This conductor joins one pole of a 1250 A withdrawable breaker to its supply cables, in a compartment to the right. 200 a year.

Distances run right from the terminal's contact face and back from its bolts:

- Terminal: upright, 60 mm high, contact face to the right, two M12 threads one above the other, 30 mm apart. It ends 25 mm behind them.
- The run to the right lies 365 mm back. It passes a current transformer at 271 to 301 mm, window 60.5 × 10.5 mm, and a slotted barrier at 307 to 317 mm.
- Two cores of 400 mm², one lug on each face. The lugs' two M12 holes are level, 40 mm apart, centred at 631 mm.
- M5 screws enter for two insulating braces, 125 mm back and 411 mm right, and for a measuring lead, 256 mm right.
- At most 3 A/mm² between joints.
- Fault: 105 kA peak, next phase 150 mm away along the run, up to 591 mm, so 14.7 kN/m.

The bar has to carry 1250 A round one corner and through a transformer's window. A 60 × 10 mm copper bar just fits that window and runs at 1250 / 600 = 2.1 A/mm². It is sawn, bent, drilled and tapped, and left bare.

The terminal stands upright, so the bar does too. One bend across its 10 mm thickness, with a 12 mm inside radius, then turns it toward the cables. Laid flat, it would have to be bent across its 60 mm width.

At the breaker it laps the terminal by 50 mm. Less the two 13.5 mm holes, 2,700 mm² of contact carry the current at about 0.5 A/mm².

The other end has 13.5 mm holes 20 and 60 mm from its edge. Both faces are free there, so the two lugs share the same bolts.

Three M5 threads hold the braces and the measuring lead. Past the last brace, 180 mm of bar face the next phase. A fault puts 14.7 × 180² / 2 = 238,000 N·mm on the bar at that brace. Less the M5 hole, 55 × 10² / 6 = 917 mm³ bear it there, at 260 N/mm², and half-hard copper bears some 200. The cables must steady this end, which needs a test.

CAD program (FreeCAD, mm):

```python
"""Upper cable bar L1. From a breaker's terminal into the cable compartment; its end is drilled to DIN 43673, for a two-hole lug on each face.

x runs right from the cabinet's left side, y back from its front frame, and z up from the bar's middle.
The terminal's contact face lies at x = 269 and its bolts at y = 465.
"""

import math

import FreeCAD as App
import Part
from FreeCAD import Vector

CABLE_BAR_YS = (830, 680, 530)
ACB_X = 349
POLES = (-90, 0, 90)
TERMINAL_T = 20
LAP_Y, LAP = 465, 50
BAR_W, BAR_T, BAR_R, BAR_HOLE, BOLT_PAIR = 60, 10, 12, 13.5, (-15, 15)
CABLE_BAR_ENDS, BAR_END_HOLES = ((940, 860, 780), (850, 770, 690)), (20, 60)  # upper and lower; each end stands clear of the one before it
BIG_CT_X = 540
CORNER_BRACE_Y = 590
END_BRACE_X = 680
TAP = 5
TAP_X = BIG_CT_X - 15


def drill(shape, diameter, points, normal, depth=30):
    """Holes that reach depth to both sides of a plane."""
    holes = [Part.makeCylinder(diameter / 2, 2 * depth, p - normal * depth, normal) for p in points]
    return shape.cut(holes)


def bent(start, corner, end, t, radius, z):
    """The section of a strip whose middle line runs from start along y to corner, then along x to end, with a bend of that inside radius."""
    x, y = corner
    h = t / 2
    cx, cy = x + h + radius, y - h - radius  # centre of the bend
    inner, outer = radius * math.sqrt(0.5), (radius + t) * math.sqrt(0.5)
    a, b = Vector(x - h, start, z), Vector(x - h, cy, z)
    c, d = Vector(cx, y + h, z), Vector(end, y + h, z)
    e, f = Vector(end, y - h, z), Vector(cx, y - h, z)
    g, k = Vector(x + h, cy, z), Vector(x + h, start, z)
    edges = [
        Part.LineSegment(a, b).toShape(),
        Part.Arc(b, Vector(cx - outer, cy + outer, z), c).toShape(),
        Part.LineSegment(c, d).toShape(),
        Part.LineSegment(d, e).toShape(),
        Part.LineSegment(e, f).toShape(),
        Part.Arc(f, Vector(cx - inner, cy + inner, z), g).toShape(),
        Part.LineSegment(g, k).toShape(),
        Part.LineSegment(k, a).toShape(),
    ]
    return Part.Face(Part.Wire(edges))


CABLE_BAR_X = (TERMINAL_T + BAR_T) / 2
phase = 0
ends = CABLE_BAR_ENDS[0]

x, y, end = ACB_X + POLES[phase] + CABLE_BAR_X, CABLE_BAR_YS[phase], ends[phase]
along_x, along_y = Vector(1, 0, 0), Vector(0, 1, 0)

part = bent(LAP_Y - LAP / 2, (x, y), end, BAR_T, BAR_R, -BAR_W / 2).extrude(Vector(0, 0, BAR_W))
part = drill(part, BAR_HOLE, [Vector(x, LAP_Y, e) for e in BOLT_PAIR], along_x)
part = drill(part, BAR_HOLE, [Vector(end - e, y, 0) for e in BAR_END_HOLES], along_y)
part = drill(part, TAP, [Vector(TAP_X, y, 0), Vector(END_BRACE_X, y, 0)], along_y)
part = drill(part, TAP, [Vector(x, CORNER_BRACE_Y, 0)], along_x)

result = part
Part.show(result)
```
